The throttle slide of an off-road model car's carburettor moves in and out of its body, and grit on it would jam or wear it. This part covers the exposed length. Positions are from the body's mouth, outward positive.

- Body: a groove of 13.4 mm diameter from -3.1 to -1.1, behind a 14.9 mm lip.
- Slide, throttle shut: a 6.95 mm neck between a shoulder at +6 and the linkage collar at +8.
- The slide moves 7.5 mm outward. Its 9.95 mm body follows into the covered space and must not rub.
- It must add little force; the throttle has its own return spring.
- Mud, dust and oily fuel mist, -10 to 50 °C.
- Pushed on by hand and held without clips.
- 5,000 a year.

The cover is only 11.1 mm long when shut and must reach 18.6 mm, so the length has to be stored in deep folds. Three crests of 18.3 mm diameter stand 2.3 mm apart, with valleys 12.6 mm outside. The four flanks between them are 0.8 mm thick; if they took all the travel, each would open by 1.9 mm. They bend more than they stretch, which keeps the force low.

Inside, the valleys measure 11 mm and clear the slide's body by 0.5 mm all round.

Both ends hold by stretch. A 13.1 mm bore grips the body's groove behind its lip, and a 6.7 mm bore grips the slide's neck. That end is 2 mm thick and fills the space between shoulder and collar, so it moves with the slide both ways.

It is compression moulded in NBR. The core's 16 mm discs have to pull through the 11 mm valleys, a stretch of 45%, which this rubber takes.

The part in FreeCAD (millimetres):

```python
"""Bellows. z runs inward along the slide, and the body's mouth is at z = -19, so the collar's face at +8 is z = -27."""

import FreeCAD as App
import Part
from FreeCAD import Vector

BOOT_SEAT = (13.4, -17.9, 2)
FOLDS, FOLD_PITCH, FOLD_AT, FOLD_D = 3, 2.3, -24, 18.3
CRESTS = [FOLD_AT + k * FOLD_PITCH for k in range(FOLDS)]
BOOT = [(10.4, -27), (10.4, -26.3), (FOLD_D, FOLD_AT - 0.35),
        *[(d, z + dz) for z in CRESTS[:-1] for d, dz in ((FOLD_D, 0.35), (16.6, 0.95), (12.6, 0.95), (12.6, 1.35), (16.6, 1.35), (FOLD_D, 1.95))],
        (FOLD_D, CRESTS[-1] + 0.35), (17.2, -18.5), (17.2, -15.9)]
BOOT_BORE = [(6.7, -27), (6.7, -25), (11, -25), (16, FOLD_AT - 0.1), *[(d, z + dz) for z in CRESTS[:-1] for d, dz in ((16, 0.15), (11, 0.15), (11, 2.15), (16, 2.15))],
             (15.2, BOOT_SEAT[1]), (BOOT_SEAT[0] - 0.3, BOOT_SEAT[1]), (BOOT_SEAT[0] - 0.3, BOOT[-1][1])]  # deep folds that open by the slide's travel


def turned(contour):
    """The solid of revolution inside a contour."""
    points = [(0, contour[0][1]), *contour, (0, contour[-1][1])]
    outline = Part.makePolygon([Vector(d / 2, 0, z) for d, z in points + points[:1]])
    return Part.Face(outline).revolve(Vector(0, 0, 0), Vector(0, 0, 1), 360)


bellows = turned(BOOT).cut(turned(BOOT_BORE))

result = bellows
Part.show(result)
```
